Please close the back of a robot's elbow. Behind the opening are a motor and the plugs that a fitter has to reach.

Datum is the elbow axis: x forward, y left, z up. The cap's rim lies at x = -38 on a squeezed 1.3 mm gasket. The outline there is z -52 to 90 and y ±51, with corners of 18 mm below and 49 above. M4 threads in the housing are at z -22, y ±45 and z 56, y ±42.

Inside, the motor's 40 mm round end is centred on z -14 and reaches x = -92. Its leads bend out to y = 44. A plug panel at x = -50 rises to z 75.

The elbow swings between two walls 55 mm either side of the middle, and past a stop bar that comes within 122 mm of the axis. Coolant splashes it. 400 a year.

The cap is squeezed between the motor's end at x = -92 and the swing limit of 122 mm. I put the outer back face at -98 with a 3 mm wall, so 3 mm remain over the motor. The upper rear edge is then the farthest point, about 117 mm from the axis, and clears the stop bar by 5.

From the rim the shell narrows toward the back, with large round upper corners. That keeps it inside the swing and lets it leave the mould. Its width never exceeds the rim's 102 mm, so it passes the walls with 4 mm a side.

It is injection moulded in ABS, light and coloured through. The four screws sit in notches that open to the sides, where a driver reaches them from behind. Their seats are 2.7 mm from the rim, so short screws do, and the 5.6 mm holes take steel sleeves that carry the clamping load and stop the gasket from being crushed.

The part in FreeCAD (millimetres):

```python
"""Elbow cap."""

import FreeCAD as App
import Part
from FreeCAD import Vector
from math import cos, hypot, radians, sin, sqrt, tan

BACK = Vector(-1, 0, 0)
DRAFT = 1.3
LEAN = tan(radians(DRAFT))
CAST_FILLET = 4
CAP = "ISO4762"
HEADS = {CAP: {3: (5.5, 3, 2.5), 4: (7, 4, 3), 5: (8.5, 5, 4), 6: (10, 6, 5), 8: (13, 8, 6), 10: (16, 10, 8)}}  # across, high, key
ELBOW = ((-98, -42, 58, 38, (12, 34), (12, 34)), (-93, -48, 70, 46, (16, 42), (16, 42)), (-76, -51, 83, 50, (18, 48), (18, 48)),
         (-38, -52, 90, 51, (18, 49), (18, 49)), (0, -53, 91, 52, (18, 50), (18, 50)), (26, -50, 91, 52, (20, 50), (20, 50)),
         (45, -34, 91, 52, (32, 50), (32, 50)), (58, -15, 91, 51, 49, 49), (73, -11, 91, 51, 49, 49))
ELBOW_SPLIT = -38
ELBOW_NOTCHES = [(-22, 45, 90), (-22, -45, -90), (56, 42, 70), (56, -42, -70)]  # z, y, the way it opens
COVER_WALL = 3
COVER_SEAT = 2.7
LIMITER = {3: (3.3, 4.4), 4: (4.3, 5.6)}  # steel sleeves in the covers take the screws' load and set the gaskets' squeeze: bore, outside


def rod(at, way, d, length):
    """A cylinder from a point along a direction."""
    return Part.makeCylinder(d / 2, length, at, way)


def lug(at, way, toward, r, height, reach=20, flare=0):
    """A round-nosed boss or notch: it rises along way, runs out toward the wall, and widens by flare degrees."""
    across = way.cross(toward)

    def nose(z):
        q = r + z * tan(radians(flare))

        def point(x, y):
            return at + toward * x + across * y + way * z

        arc = Part.Arc(point(0, q), point(-q, 0), point(0, -q)).toShape()
        sides = Part.makePolygon([point(0, -q), point(reach + q, -q), point(reach + q, q), point(0, q)])
        return Part.Wire([arc, *sides.Edges])

    return Part.makeLoft([nose(0), nose(height)], True, True)


def full(row):
    """A row (s, u0, u1, w, e, h) with its corner sizes given for both sides."""
    both = lambda v: v if isinstance(v, tuple) else (v, v)
    return (*row[:4], *both(row[4]), *both(row[5]))


def spacing(rows):
    """The steps between rows, along the body or across it."""
    return [hypot(b[0] - a[0], max(abs(v - u) for u, v in zip(a[1:4], b[1:4]))) for a, b in zip(rows, rows[1:])]


def even(rows, count):
    """Rows at even steps, on curves that pass through the given ones and never overshoot them."""
    steps = spacing(rows)
    rates = [[(v - u) / h for u, v in zip(a, b)] for a, b, h in zip(rows, rows[1:], steps)]
    slopes = [rates[0], *([2 * p * q / (p + q) if p * q > 0 else 0 for p, q in zip(a, b)] for a, b in zip(rates, rates[1:])), rates[-1]]
    out = []
    for i in range(count):
        s, k = i * sum(steps) / (count - 1), 0
        while k < len(steps) - 1 and s > steps[k]:
            s, k = s - steps[k], k + 1
        t, h = s / steps[k], steps[k]
        out.append(tuple((1 + 2 * t) * (1 - t) ** 2 * a + t * (1 - t) ** 2 * h * p + t * t * (3 - 2 * t) * b + t * t * (t - 1) * h * q
                         for a, b, p, q in zip(rows[k], rows[k + 1], slopes[k], slopes[k + 1])))
    return out


def hollow(rows, wall):
    """The rows of the room that lies one wall inside."""
    first, last, out = rows[0][0] + wall, rows[-1][0] - wall, []
    for row in rows:
        s = first + (row[0] - rows[0][0]) * (last - first) / (rows[-1][0] - rows[0][0])
        near = [(r, sqrt(max(wall ** 2 - (r[0] - s) ** 2, 0))) for r in rows if abs(r[0] - s) <= wall + 0.01]
        u0, u1, w = max(r[1] + d for r, d in near), min(r[2] - d for r, d in near), min(r[3] - d for r, d in near)
        here = min(rows, key=lambda r: abs(r[0] - s))
        out.append((s, u0, u1, w, *(max(c - wall, CAST_FILLET) for c in here[4:])))
    return out[::10]


def outline(s, u0, u1, w, e0, e1, h0, h1):
    """One section: u0 to u1 deep and 2 w wide, with elliptic corners; both halves lean in from the middle, y = 0."""
    share, k, quarters, edges = min(0.96 * (u1 - u0) / (e0 + e1), 1), 0.5523, [], []
    for u, way, e, h in ((u0, 1, e0 * share, min(h0, 0.96 * w)), (u1, -1, e1 * share, min(h1, 0.96 * w))):
        k_e, k_h = k - 0.03 * (2 * e / (u1 - u0)) ** 4, k - 0.02 * (h / w) ** 4
        rise = [(u + way * LEAN * z, z) for z in (0, w - h, w - h + k_h * h)]
        quarters.append([*rise, (u + way * (e - k_e * (e - LEAN * (w - h))), w), (u + way * e, w)])
    half = quarters[0] + quarters[1][::-1]
    for side in (1, -1):
        p = [Vector(s, -side * z, u) for u, z in half[::side]]
        for a, b in ((0, 2), (1, 5), (4, 6), (5, 9), (8, 10)):
            curve = Part.BezierCurve()
            curve.setPoles(p[a:b])
            edges.append(curve.toShape())
    return Part.Wire(edges)


def body(rows, wall=0):
    """A smooth solid through the rows, along x; with a wall, the room inside it."""
    rows = [full(r) for r in rows]
    if wall:
        rows = hollow(even(rows, 601), wall)
    count = min(max(round(sum(spacing(rows)) / 11), 16), 56)
    return Part.makeLoft([outline(*r) for r in even(rows, count)], True, False, False, 8)


def beyond(shape, x):
    """What a shape has behind a seam at x."""
    return shape.common(Part.makeBox(200, 400, 400, Vector(x - 200, -200, -200)))


def cover(rows, wall, seam, notches, m, height):
    """What a link's skin has beyond a seam, with a notch and a seat for each screw: (point on the seam, way out)."""
    r, way = HEADS[CAP][m][0] / 2 + 0.6, BACK
    skin = beyond(body(rows), seam)
    room = beyond(body(rows, wall), seam + 1)
    for p, out in notches:
        room = room.cut(lug(p - way * 2, way, out, r + wall - 0.7, height, flare=1))
    piece = skin.cut(room)
    for p, out in notches:
        recess = lug(p + way * COVER_SEAT, way, out, r, height, flare=1).fuse(rod(p - way, way, LIMITER[m][1], COVER_SEAT + 2))
        piece = piece.cut(recess)
    return piece


places = [(Vector(ELBOW_SPLIT, y, z), Vector(0, sin(radians(a)), cos(radians(a)))) for z, y, a in ELBOW_NOTCHES]

result = cover(ELBOW, COVER_WALL, ELBOW_SPLIT, places, 4, 64)
Part.show(result)
```
